This is the lower half of a wire stripper's head, 500 a year, in copper dust. Datum: spindle axis; x from the pulley side, y rearward, z up.

- Spindle: bearings 10 x 22 x 6 at x 3–9 and 45–51, with sleeves between their inner and outer rings. Loads: 110 N rearward at x −20, 45 N down at x 70.
- Arm: swings on a 10 mm pin at y 71, z 17.5. Its fork is 23.1 wide about x 23.5, with a 0.5 shim each side; eye radius 11. Its bearing boss, 25.5 across, comes within 27.2 of our axis, its flat nose down to z 13.4.
- Pressure stud: M8, upright at x 23.5, y 30; pulls up with 60 N. Its tip must stop above z −43.5.
- Bracket: on the plane y −15.5, M4 at x 23.5, z −17.5 and −30.5; 45 N.
- Base: z −54.5, M5 threads at x 6 and 41, y −22.5 and 89.5.
- Hood: from x 49, open 15 round the axis.

One stiff body must tie bearings, hinge and base together. At 500 a year I sand-cast it in A356 on a flat back, with 1 degree of draft, and mill only the working faces. The sole is the datum.

Both bearings share one 22 mm bore, cut from the left in one setting. A 2 mm lip stops them on the right, and a groove for a circlip lies on the left. The boss is 25.5 across: its wall is 1.75, and it clears the arm's boss by 1.7. The nose is milled flat at z 13, 0.4 under the arm's lowest point.

The hinge lug is 22 wide, which leaves 0.1 of play with the shims. Beside it the casting is cut down to z 2, 4.5 below the arm's eyes. An M4 set screw holds the pin.

A window through the body leaves about 16 of M8 thread above it. Its floor stops the stud at z −42.1. The foot flange is 10 thick.

CAD program (OpenSCAD, mm):

```openscad
// Housing.

$fn = 96;
eps = 0.01;

CLEAR = 5.5;                                        // clearance holes, M5
DRAFT = 1;                                          // castings and mouldings, degrees
POCKET_DRAFT = 1.5;
STOCK = 2;                                          // on a casting's machined faces
CAST_FILLET = 3;                                    // in its inside corners
HEAD_W = 47;
HEAD_MID = HEAD_W / 2;
SPINDLE_H = 54.5;
PARTING = HEAD_W + STOCK;                           // the casting has a flat back; its outlines are drawn there
NOSE_R = 16.5;                                      // round the bearings as cast
HOUSING_FRONT = 15.5;                               // to the housing's milled front
NOSE_FLAT = 13;                                     // where the noses face each other: the arm follows the wheels until they are worn to 27
CAST_CORNER = 6;
BOSS_D = 25.5;                                      // the bearing bosses reach into the hood
BOSS_END = 53;
BEARING = [10, 22, 6];                              // 6900, sealed: bore, outside, width
LIP_D = 19;
LIP_W = 2;
BEARING_AT = [3, BOSS_END - LIP_W - BEARING[2]];
CLIP_D = 23;
CLIP_GROOVE = 1.1;
PIVOT_Y = 71;                                       // from the lower spindle
PIVOT_Z = 17.5;
PIVOT_D = 10;
PIVOT_R = 11;
LUG_W = 22;
CHEEK_W = 16;                                       // the cuts beside the lug
CHEEK_FROM = 54;
CHEEK_Z = 2;
FLANGE_T = 10;
FLANGE_FRONT = -29;
FLANGE_REAR = 96;
FLANGE_LEFT = -4;
FLANGE_R = 3;
HOUSING_REAR = PIVOT_Y + PIVOT_R;
HOUSING_TOP = 4.5;
HEEL_CUT = 6;                                       // the cut that levels a rear foot: its width,
HEEL_UNDER = 1.5;                                   // and how far it runs into the wall
WINDOW_Y = [16, 64];
WINDOW_Z = [-43, -11.5];                            // its floor is the pressure stud's stop
WINDOW_R = 9;
HEAD_SCREWS = [for (x = [6, HEAD_W - 6], y = [FLANGE_FRONT + 6.5, FLANGE_REAR - 6.5]) [x, y]];
BRACKET_FOOT = -37.5;
BRACKET_HOLES = [7, 20];                            // above its lower end
STUD_Y = 30;
M4_DEPTH = 11;

floor = -SPINDLE_H;
shelf = FLANGE_T - SPINDLE_H;

function polar(radius, degrees) = radius * [cos(degrees), sin(degrees)];

// An outline is a list of arcs, joined by straight lines: [centre, radius, from, to].
// The angles are those of the outward normal; inside corners have a negative radius.
function outline_points(arcs, inset) = [
    for (arc = arcs)
        let (steps = ceil(abs(arc[3] - arc[2]) * $fn / 360))
        for (i = [0 : steps])
            arc[0] + polar(arc[1] - inset, arc[2] + (arc[3] - arc[2]) * i / steps)
];

// Along the spindles: z of the child runs along x, its x and y become y and z.
module along(x, y, z) {
    translate([x, y, z]) rotate([90, 0, 90]) children();
}

// A form that has that outline, in y and z, at x = start, and narrows toward the end.
module drafted(arcs, start, end, draft = DRAFT) {
    inset = abs(end - start) * tan(draft);
    low = outline_points(arcs, start < end ? 0 : inset);
    high = outline_points(arcs, start < end ? inset : 0);
    n = len(low);
    along(0, 0, 0)
        polyhedron(
            points = concat(
                [for (p = low) [p[0], p[1], min(start, end)]],
                [for (p = high) [p[0], p[1], max(start, end)]]),
            faces = concat(
                [[for (i = [0 : n - 1]) i]],
                [[for (i = [0 : n - 1]) 2 * n - 1 - i]],
                [for (i = [0 : n - 1]) [i, n + i, n + (i + 1) % n]],
                [for (i = [0 : n - 1]) [i, n + (i + 1) % n, (i + 1) % n]]),
            convexity = 6);
}

// Housing seat for two 6900, bored from the left in one setting, with a lip and a DIN 472 groove.
module bearing_bore() {
    seat = BEARING[1] / 2;
    groove = BEARING_AT[0] - CLIP_GROOVE;
    along(0, 0, 0)
        rotate_extrude()
            polygon([
                [0, -eps], [seat + 0.4, -eps], [seat + 0.4, 0], [seat, 0.4],
                [seat, groove], [CLIP_D / 2, groove], [CLIP_D / 2, BEARING_AT[0]], [seat, BEARING_AT[0]],
                [seat, BOSS_END - LIP_W], [LIP_D / 2, BOSS_END - LIP_W],
                [LIP_D / 2, BOSS_END + eps], [0, BOSS_END + eps]]);
}

// As cast on the flat back, with stock all round.
module bearing_boss() {
    r = BOSS_D / 2 + STOCK;
    length = BOSS_END - HEAD_W;
    root = r + length * tan(DRAFT);
    along(PARTING, 0, 0)
        rotate_extrude()
            polygon([
                [0, -eps], [root + STOCK, -eps], [root + STOCK, 0], [root + STOCK - 0.1, 0.5],
                [root, STOCK + 0.5], [r, length], [0, length]]);
}

// What is milled from the right side: its face, and all round the boss.
module round_boss() {
    along(HEAD_W, 0, 0)
        difference() {
            cylinder(r = 200, h = 50);
            translate([0, 0, -eps]) cylinder(d = BOSS_D, h = BOSS_END - HEAD_W + eps);
        }
}

// A disc cutter levels the foot behind a casting's rear wall.
module heel_cut(wall, top) {
    translate([-2 * HEAD_W, wall - HEEL_UNDER, top])
        cube([4 * HEAD_W, HEAD_W, HEEL_CUT]);
}

module housing_flange() {
    translate([FLANGE_LEFT + FLANGE_R, FLANGE_FRONT + FLANGE_R])
        offset(r = FLANGE_R)
            square([HEAD_W - FLANGE_LEFT - 2 * FLANGE_R, FLANGE_REAR - FLANGE_FRONT - 2 * FLANGE_R]);
}

// Body and flange are cast equally wide. Origin: lower spindle, finished left face.
module housing_casting() {
    pad = STOCK + 1;                                // stock and draft
    left = FLANGE_LEFT - STOCK;
    sole = -SPINDLE_H - pad;
    cast_shelf = -SPINDLE_H + FLANGE_T + pad - 0.5;
    front = -HOUSING_FRONT - pad;
    toe = FLANGE_FRONT - pad + STOCK;
    heel = FLANGE_REAR + pad - STOCK;

    // the nose runs down to the front in a tangent, with a rounded knee
    normal = polar(1, 165);
    knee_y = front + CAST_CORNER;
    knee = [knee_y, (NOSE_R - CAST_CORNER - knee_y * normal[0]) / normal[1]];

    // the inside corner between the nose and the top
    blend_z = HOUSING_TOP + CAST_CORNER;
    blend = [sqrt(pow(NOSE_R + CAST_CORNER, 2) - pow(blend_z, 2)), blend_z];
    blend_end = atan2(blend[1], blend[0]);

    rear_corner = [HOUSING_REAR - CAST_CORNER, HOUSING_TOP - CAST_CORNER];

    side = [
        [[toe, sole + STOCK], STOCK, 180, 270],
        [[heel, sole + STOCK], STOCK, 270, 360],
        [[heel, cast_shelf - STOCK], STOCK, 0, 90],
        [[HOUSING_REAR + CAST_FILLET, cast_shelf + CAST_FILLET], -CAST_FILLET, 90, 0],
        [rear_corner, CAST_CORNER, 0, 90],
        [blend, -CAST_CORNER, 90, blend_end],
        [[0, 0], NOSE_R, blend_end + 3, 165],       // one facet on from the end of the blend
        [knee, CAST_CORNER, 165, 180],
        [[front - CAST_FILLET, cast_shelf + CAST_FILLET], -CAST_FILLET, 180, 90],
        [[toe, cast_shelf - STOCK], STOCK, 90, 180]];

    // its foot is buried in the body
    lug = [
        [rear_corner, CAST_CORNER, -90, 0],
        [[PIVOT_Y, PIVOT_Z], PIVOT_R, 0, 180],
        [[PIVOT_Y - PIVOT_R - CAST_FILLET, HOUSING_TOP + CAST_FILLET], -CAST_FILLET, 180, 90]];

    window = [
        [[WINDOW_Y[0] + WINDOW_R, WINDOW_Z[0] + WINDOW_R], WINDOW_R, 180, 270],
        [[WINDOW_Y[1] - WINDOW_R, WINDOW_Z[0] + WINDOW_R], WINDOW_R, 270, 360],
        [[WINDOW_Y[1] - WINDOW_R, WINDOW_Z[1] - WINDOW_R], WINDOW_R, 0, 90],
        [[WINDOW_Y[0] + WINDOW_R, WINDOW_Z[1] - WINDOW_R], WINDOW_R, 90, 180]];

    difference() {
        union() {
            drafted(side, PARTING, left);
            drafted(lug, PARTING, HEAD_MID - LUG_W / 2 - STOCK);
            bearing_boss();
        }
        drafted(window, left - eps, PARTING + eps, POCKET_DRAFT);
    }
}

module housing() {
    difference() {
        housing_casting();

        // the flange is milled all round
        translate([0, 0, floor - eps])
            linear_extrude(FLANGE_T + HEEL_CUT + eps)
                difference() {
                    circle(2 * FLANGE_REAR);
                    housing_flange();
                }
        // sole
        translate([0, 0, floor - 50]) cylinder(r = 200, h = 50);
        round_boss();
        heel_cut(HOUSING_REAR, shelf);
        // left face
        translate([-HEAD_W, 2 * FLANGE_FRONT, shelf])
            cube([HEAD_W, 2 * (FLANGE_REAR - FLANGE_FRONT), 2 * SPINDLE_H]);
        // front
        translate([-HEAD_W, -HOUSING_FRONT - 2 * NOSE_R, shelf])
            cube([3 * HEAD_W, 2 * NOSE_R, 2 * SPINDLE_H]);
        // top of the nose
        translate([-eps, -NOSE_R, NOSE_FLAT])
            cube([HEAD_W + 2 * eps, 2 * NOSE_R, NOSE_R]);
        // cheeks
        for (side = [-1, 1])
            translate([HEAD_MID + side * (LUG_W + CHEEK_W) / 2, 0, CHEEK_Z])
                hull()
                    for (y = [CHEEK_FROM, FLANGE_REAR])
                        translate([0, y, 0]) cylinder(d = CHEEK_W, h = SPINDLE_H);

        bearing_bore();
        for (p = HEAD_SCREWS)
            translate([p[0], p[1], floor - eps]) cylinder(d = CLEAR, h = FLANGE_T + 2 * eps);
        // reamed
        along(-eps, PIVOT_Y, PIVOT_Z) cylinder(d = PIVOT_D, h = HEAD_W + 2 * eps);
        // M4
        translate([HEAD_MID, PIVOT_Y, PIVOT_Z]) cylinder(d = 4, h = PIVOT_R);
        // M8
        translate([HEAD_MID, STUD_Y, WINDOW_Z[1] - 3])
            cylinder(d = 8, h = HOUSING_TOP - WINDOW_Z[1] + 3);
        // M4
        for (z = BRACKET_HOLES)
            translate([HEAD_MID, -HOUSING_FRONT + M4_DEPTH, BRACKET_FOOT + z])
                rotate([90, 0, 0]) cylinder(d = 4, h = M4_DEPTH + eps);
    }
}

housing();
```
